This pinion sits on a servo motor's shaft and drives the roll axis of a robot's forearm.

Datum: the motor's flange face.

- Shaft: 14 mm, with a shoulder at 4 and its end at 25. A 5 mm parallel key has its top 9 mm from the axis.
- Mating gear: module 1.5, 40 teeth, hardened, from 14 to 24; centres 45 mm apart. Its teeth are 0.1 mm thinner on the pitch circle than half the pitch.
- The room round the pinion is 37 mm across.
- Peak torque 3.5 N m, reversing all day, at up to 4,200 rpm.
- It runs in grease, and must not shift along the shaft.
- Backlash about 0.1 mm.

Yearly need: 200.

Centres of 45 mm and 40 teeth leave 20 for the pinion: 30 mm on the pitch circle and 33 over the tips, inside the 37 mm room.

The peak puts 3.5 / 0.015 = 233 N on a tooth, only about 50 MPa of bending. Wear from constant reversing is the harder duty, so it is 16MnCr5, case-hardened like its mate. The teeth are 12 mm wide and overlap the gear by 1 mm at each end, so small errors along the shaft cost no contact.

The pinion's teeth keep the full half pitch, 2.36 mm on the pitch circle. The gear's are 0.1 mm thin, and that alone gives the backlash asked. Thinned to 2.26 mm like the gear's, the pinion's would make it 0.2 mm, twice as much.

A 26 mm hub reaches back to the shaft's shoulder. It is just smaller than the root circle of 26.25, so the hob can run out over it. An M4 set screw in the hub presses on the key and holds the pinion in place. Over the keyway 3.7 mm of metal remain.

The blank is turned, hobbed, broached and hardened. The bore is ground last, because hardening distorts it.

The model, in FreeCAD:

```python
"""Roll pinion."""

import math
import FreeCAD as App
import Part
from FreeCAD import Vector

UP = Vector(0, 0, 1)
RIGHT = Vector(1, 0, 0)
LEAD = 0.5  # lead-in chamfer


def polar(r, degrees, z=0):
    return Vector(r * math.cos(math.radians(degrees)), r * math.sin(math.radians(degrees)), z)


# AC servo motor 600 W: shaft and key
shaft = 14
key = 5
key_top = shaft / 2 + key / 2 - 0.5

KEY_ROOM = 0.3
BACKLASH = 0  # off this pinion's teeth: the mating gear's are thinned for both
ELBOW_FRONT = 116
J4_MODULE = 1.5
J4_TEETH = (20, 40)
J4_GEAR_Z = (130, 140)


def seat(r, mouth, floor):
    """A bore with a lead-in at its mouth."""
    bore = Part.makeCylinder(r, floor - mouth, Vector(0, 0, mouth))
    lead_in = Part.makeCone(r + 2 * LEAD, r, 2 * LEAD, Vector(0, 0, mouth - LEAD), UP)
    return bore.fuse(lead_in)


def flank(module, teeth, backlash=BACKLASH):
    """Half a tooth as (radius, half angle in degrees), from the root up the involute to the tip."""
    pitch_r, pressure = module * teeth / 2, math.radians(20)
    base, root, tip = pitch_r * math.cos(pressure), pitch_r - 1.25 * module, pitch_r + module
    inv = lambda a: math.tan(a) - a
    half = lambda r: math.degrees((math.pi * module / 2 - backlash) / (2 * pitch_r) + inv(pressure) - inv(math.acos(min(base / r, 1))))
    low = root + 0.35 * module
    return [(root, half(low) + math.degrees(0.22 * module / root))] + [(r, half(r)) for r in (low + (tip - low) * k / 4 for k in range(5))]


def spline(points):
    curve = Part.BSplineCurve()
    curve.interpolate(points)
    return curve.toShape()


def gear(module, teeth, z):
    """The outline of a spur gear, with a tooth on +X."""
    side, step = flank(module, teeth), 360 / teeth
    edges = []
    for k in range(teeth):
        rise, fall = ([polar(r, k * step + sign * a, z) for r, a in side] for sign in (-1, 1))
        edges += [
            Part.LineSegment(rise[0], rise[1]).toShape(),
            spline(rise[1:]),
            Part.Arc(rise[-1], polar(side[-1][0], k * step, z), fall[-1]).toShape(),
            spline(fall[:0:-1]),
            Part.LineSegment(fall[1], fall[0]).toShape(),
            Part.Arc(fall[0], polar(side[0][0], (k + 0.5) * step, z), polar(side[0][0], (k + 1) * step - side[0][1], z)).toShape(),
        ]
    return Part.Face(Part.Wire(edges))


def keyway(z0, z1):
    """Keyway DIN 6885, toward +X."""
    return Part.makeBox(key_top + KEY_ROOM, key, z1 - z0, Vector(0, -key / 2, z0))


def set_hole(size, outer, inner, z):
    """The thread of a set screw, from +X."""
    return Part.makeCylinder(size / 2, outer - inner, Vector(outer, 0, z), -RIGHT)


# heights count from the motor's flange
hub_r = 13
start = 4
teeth_from = J4_GEAR_Z[0] - ELBOW_FRONT - 1
end = J4_GEAR_Z[1] - ELBOW_FRONT + 1

wheel = gear(J4_MODULE, J4_TEETH[0], teeth_from).extrude(UP * (end - teeth_from))
hub = Part.makeCylinder(hub_r, teeth_from - start, Vector(0, 0, start))
wheel = wheel.fuse(hub).removeSplitter()
wheel = wheel.cut(seat(shaft / 2, start, end))
wheel = wheel.cut(keyway(start, end))
wheel = wheel.cut(set_hole(4, hub_r, key_top, 8.5))

result = wheel.removeSplitter()
Part.show(result)
```
